This is the first segment of a prosthetic ring or little finger: 1000 a year. It houses the motor and carries the middle joint.

Datum: motor axis, heights from the knuckle pivot, y toward the palm.
- Gear bracket: face at 6.5, spigot 12.2 mm diameter and 5.5 high, M1.6 screws at x ±4.35, y 10.4. Two clip hooks stand 1.2 mm above the face at y 3, 6 mm out.
- Motor: 10 mm, ending at 34; terminals to 35.2.
- Middle joint: axis at 44.5, on 2 mm pins with 5 mm heads, pressed in from each side; the link's yoke is 12.6 mm wide inside. The straight finger stops where a 2.8 mm sleeve across the link, at y 2.4, 3.5 above the joint, meets this segment.
- Two 0.8 mm cords and the leads pass on the palm side. Rollers, 2.6 × 4.9 mm: y 3.9, 7.6 below the joint (1.5 mm pin); y 7.3, 9.7 below (1 mm pin).
- Return spring, 2.7 mm, on a 1.5 mm pin at y −2.4, 3.9 above the joint.

Load: 314 N toward the back at height 24. A glove covers it.

One deep core settles this part. It forms the spigot's seat, a cone, the 10.2 mm motor bore and a cord channel that narrows from 6.5 to 4.6 mm. A cutter couldn't reach that channel's 0.8 mm corners, so the tube is moulded, in PA6-GF30 for stiffness.

The handle's load bends the tube by 314 N × 12 mm = 3.8 N m at the spigot's end. A collar 14.6 mm wide and 7.5 mm high surrounds the spigot there, and lugs take the two screws. A narrow slot through the collar's back shows the spigot. Its ends are the most stressed places, so the tube needs a proof test at full load.

The bore ends at 35.7, just past the terminals. Above it the head narrows to 12.1 mm between the pin seats, inside the yoke. A window open to the palm takes the rollers, with a small boss round the outer one's pin, and slots let cords and spring through. The pin holes are drilled after moulding, in line across both walls.

CAD program (FreeCAD, mm):

```python
"""Short tube. The origin is the knuckle pivot, so the motor axis lies at y = -14: the brief's y is this y plus 14. Places in the head count from the middle joint, so their y is the brief's own. The tendon is the brief's two cords."""

import math
import FreeCAD as App
import Part
from FreeCAD import Vector

LONG, SHORT = 48.5, 44.5  # knuckle pivot to middle joint, along the tube
LINK_BEND = 7
MOTOR_Y = -14
MOTOR_D = 10
LEAD_IN = 0.3  # chamfer at the mouth of the spigot's seat
WHEEL_FACE = 4.6
TENDON_D = 0.8
WHEEL_W = WHEEL_FACE + 2 * TENDON_D  # width of the wheel that draws the two cords, one on each side; it sets the channel's width
GUIDE_PIN = (1.5, 10)
FLOAT = 0.05
PLATE_Z, PLATE_T, DIGIT_W = 5.5, 1, 14.6
PLATE_TOP = PLATE_Z + PLATE_T
BRACKET_W = 11.2
SLOT_W = WHEEL_W + 2 * FLOAT
LUG_Y = -1.3
SPIGOT_D, SPIGOT_H = 12.2, 5.5
OPEN_Y = -4.5  # the gap between the screw lugs ends 0.5 behind this
COLLAR_SCREW = (4.35, -3.6)
HOOK_Y = -11
HOOK_X = 6.35
TUBE_R, HEAD_R, HEAD_CORNER, KEEL_Y, COLLAR_H, LUG_H = 6.65, 6.15, 4.6, 8, 7.5, 4.2
COLLAR_SLOT_W, COLLAR_SLOT_Z = 10.6, (10.55, 11.85)
BORE_TOP, LOBE_R, SPRING_SLOT, CORD_SLOT = -8.8, 2.7, 3, 3.5
ROLLER_AT = (7.3, -9.7)
ROLLER_L = 4.9
PIN_D = 1
ROLLER_BOSS = 8
HEAD_GUIDE_AT = (3.9, -7.6)
COUPLER_D = 2.8
PIVOT_D = 2
PIVOT_SEAT = 6.05
RIVET_D, RIVET_AT, LOCK_RIVET_AT = 2, (2, 3.8), (-2.9, 3.6)
HEAD_PIN_D = 1.5
EARTH_HOLE = (-2.5, 1)


def polar(r, angle):
    return r * math.cos(math.radians(angle)), r * math.sin(math.radians(angle))


def turned(point, angle):
    return polar(math.hypot(*point), math.degrees(math.atan2(point[1], point[0])) + angle)


def outline(corners, placement):
    """A face through corners (x, y) or (x, y, radius)."""
    if sum(a[0] * b[1] - b[0] * a[1] for a, b in zip(corners, corners[1:] + corners[:1])) < 0:
        corners = corners[::-1]
    points, bends = [Vector(c[0], c[1], 0) for c in corners], []
    for k, (p, corner) in enumerate(zip(points, corners)):
        a, b = (points[k - 1] - p).normalize(), (points[(k + 1) % len(points)] - p).normalize()
        r, half = corner[2] if len(corner) > 2 else 0, a.getAngle(b) / 2
        if r:
            reach = r / math.tan(half)
            bends.append([p + a * reach, p + (a + b).normalize() * (r / math.sin(half) - r), p + b * reach])
        else:
            bends.append([p])
    edges = []
    for bend, after in zip(bends, bends[1:] + bends[:1]):
        if len(bend) > 1:
            edges.append(Part.Arc(*bend).toShape())
        if (after[0] - bend[-1]).Length > 1e-6:
            edges.append(Part.LineSegment(bend[-1], after[0]).toShape())
    face = Part.Face(Part.Wire(edges))
    face.Placement = placement
    return face


def mirrored(half):
    """The corners of a shape that is symmetric about x = 0."""
    return half + [(-c[0], *c[1:]) for c in half[::-1] if c[0]]


def oblong(x0, x1, y0, y1, r=0):
    return [(x0, y0, r), (x1, y0, r), (x1, y1, r), (x0, y1, r)]


def at_x(x):
    return App.Placement(Vector(x, 0, 0), App.Rotation(Vector(1, 1, 1), 120))


def at_y(y):
    return App.Placement(Vector(0, y, 0), App.Rotation(Vector(1, 0, 0), 90))


def at_z(z):
    return App.Placement(Vector(0, 0, z), App.Rotation())


def lofted(*faces):
    return Part.makeLoft([f.OuterWire for f in faces], True, True)


def prism(corners, at, start, end):
    return outline(corners, at(start)).extrude(at(end).Base - at(start).Base)


def rod(d, start, end):
    """A cylinder between two points."""
    way = Vector(*end) - Vector(*start)
    return Part.makeCylinder(d / 2, way.Length, Vector(*start), way)


HEAD_PIN_AT, STOP_RIVET_AT = turned(LOCK_RIVET_AT, -LINK_BEND), turned(RIVET_AT, -LINK_BEND)


def tube_core(length):
    """What the mould's long core leaves: spigot seat with its lead-in, a cone on to the motor bore, tendon channel, and a pocket in the head."""
    top, seat = length + BORE_TOP, PLATE_TOP + SPIGOT_H + 0.2
    r, bore = SPIGOT_D / 2 + 0.07, MOTOR_D / 2 + 0.09
    round_part = [(0, PLATE_TOP - 1), (r + LEAD_IN, PLATE_TOP - 1), (r + LEAD_IN, PLATE_TOP), (r + 0.05, PLATE_TOP + LEAD_IN), (r, seat), (bore + 0.26, seat + 0.8), (bore, top), (0, top)]
    channel = lambda z, half, front: outline(mirrored([(half, 3), (half, front, 0.8)]), at_z(z))
    pocket = lambda z, half: outline(mirrored([(half, -half, half - 0.9), (half, half - 4.8, 0.25)]), at_z(z))
    parts = [outline(round_part, at_y(0)).revolve(Vector(0, 0, 0), Vector(0, 0, 1), 360),
             lofted(channel(PLATE_TOP - 1, SLOT_W / 2 + 0.1, 6.95), channel(top, 2.3, 6.6)),
             lofted(pocket(top - 1, 4.6), pocket(length - 2.2, 4.3))]
    return [s.translated(Vector(0, MOTOR_Y, 0)) for s in parts]


def head_pockets(length, roller):
    """The window for the rollers, and the tendon's and the spring's slots; all open to the palm. The thumb has no tendon."""
    drafted = lambda half, z0, z1, y: lofted(outline(oblong(-half, half, z0, z1), at_y(y)), outline(oblong(-half - 0.2, half + 0.2, z0 - 0.2, z1 + 0.2), at_y(y + 11)))
    half = CORD_SLOT / 2
    pockets = [(ROLLER_L / 2 + 0.1, ROLLER_AT[1] - 2, -3.6, 2.1), (half + 0.05, -5.5, -1.4, 0.75), (half, -2, 3, 1.55), (half - 0.05, 1.65, 8, -3.9)]
    return [drafted(*sizes).translated(Vector(0, MOTOR_Y, length)) for sizes in (pockets if roller else [(SPRING_SLOT / 2, 2.3, 8, -3.9)])]


def tube_outside(length, roller):
    """Collar, tube and head, before the core and the pin holes; the mould parts at the motor's axis."""
    collar_top, joint = PLATE_TOP + COLLAR_H, Vector(0, MOTOR_Y, length)
    collar = mirrored([(DIGIT_W / 2 - 0.1, MOTOR_Y - DIGIT_W / 2, 7.1), (DIGIT_W / 2, MOTOR_Y + 0.3), (7.1, -8.3, 2), (5.95, -3.5), (BRACKET_W / 2 - 0.3, LUG_Y, 1.4),
                       (2.2, LUG_Y, 1.4), (1.9, OPEN_Y - 0.5)])
    collar_side = [(-22, PLATE_TOP), (0, PLATE_TOP), (0, PLATE_TOP + LUG_H - 0.05), (-5.4, PLATE_TOP + LUG_H), (-6.2, collar_top - 0.15), (MOTOR_Y, collar_top), (-22, collar_top - 0.15)]
    keel = lambda z, half: outline(mirrored([(half, MOTOR_Y + 1.5), (half - 0.9, MOTOR_Y + 4.8, 6), (3.6, MOTOR_Y + KEEL_Y, 1)]), at_z(z))
    slot = lambda y, grow: outline(mirrored([(COLLAR_SLOT_W / 2 + grow, z + way * grow, 0.6) for z, way in zip(COLLAR_SLOT_Z, (-1, 1))]), at_y(y))
    stop = STOP_RIVET_AT[0] - COUPLER_D / 2
    head_cut = [(stop, 8), (stop, 2.5), (LOBE_R, 1.2, 2.2), (LOBE_R, -1.1, 2.2), (1.55, -2.2), (1.55, -4.1), (5.4, -5.6), (KEEL_Y + 0.5, -9), (10, -9), (10, 8)]
    bullet = [(0, PLATE_TOP + 1), (TUBE_R + 0.05, PLATE_TOP + 1), (HEAD_R, length + HEAD_R, HEAD_CORNER), (0, length + HEAD_R + 0.04)]

    tube = outline(bullet, at_y(0)).revolve(Vector(0, 0, 0), Vector(0, 0, 1), 360).translated(Vector(0, MOTOR_Y, 0))
    tube = tube.fuse(lofted(keel(PLATE_TOP + 1, TUBE_R - 0.3), keel(length - 3, HEAD_R - 0.3)))
    tube = tube.fuse(prism(collar, at_z, PLATE_TOP, collar_top + 1).common(prism(collar_side, at_x, -9, 9))).removeSplitter()
    tube = tube.cut(prism(head_cut, at_x, -9, 9).translated(joint))
    if roller:
        tube = tube.fuse(rod(3.4, (-ROLLER_BOSS / 2, *ROLLER_AT), (ROLLER_BOSS / 2, *ROLLER_AT)).translated(joint)).removeSplitter()
    tube = tube.cut(head_pockets(length, roller))
    for way in (-1, 1):
        tube = tube.cut(prism(oblong(way * PIVOT_SEAT, way * 8, -3, 3), at_y, -3, 3).translated(joint))
    return tube.cut(lofted(slot(MOTOR_Y - 4.4, 0), slot(MOTOR_Y - 8, 0.06)))  # it shows the spigot


def collar_holes():
    """For the two screws, and for the two clip hooks."""
    return [hole for way in (-1, 1) for hole in (rod(1.8, (way * COLLAR_SCREW[0], COLLAR_SCREW[1], PLATE_TOP - 1), (way * COLLAR_SCREW[0], COLLAR_SCREW[1], PLATE_TOP + LUG_H + 0.1)),
                                                 prism(oblong(way * (HOOK_X - 0.55), way * 8, PLATE_TOP - 1, PLATE_TOP + 1.35), at_y, HOOK_Y - 0.8, HOOK_Y + 0.8))]


def tube_pin_holes(roller):
    return [((0, 0), PIVOT_D), (HEAD_PIN_AT, HEAD_PIN_D if roller else RIVET_D), *[(ROLLER_AT, PIN_D), (HEAD_GUIDE_AT, GUIDE_PIN[0])] * roller]


length = SHORT
roller = True

tube = tube_outside(length, roller)
tube = tube.cut(tube_core(length) + collar_holes())
tube = tube.cut([rod(d, (-8, *at), (8, *at)).translated(Vector(0, MOTOR_Y, length)) for at, d in tube_pin_holes(roller)])
if length == LONG:
    tube = tube.cut(rod(EARTH_HOLE[1], (0, MOTOR_Y + EARTH_HOLE[0], length - 3), (0, MOTOR_Y + EARTH_HOLE[0], length + 2)))

result = tube.removeSplitter()
Part.show(result)
```
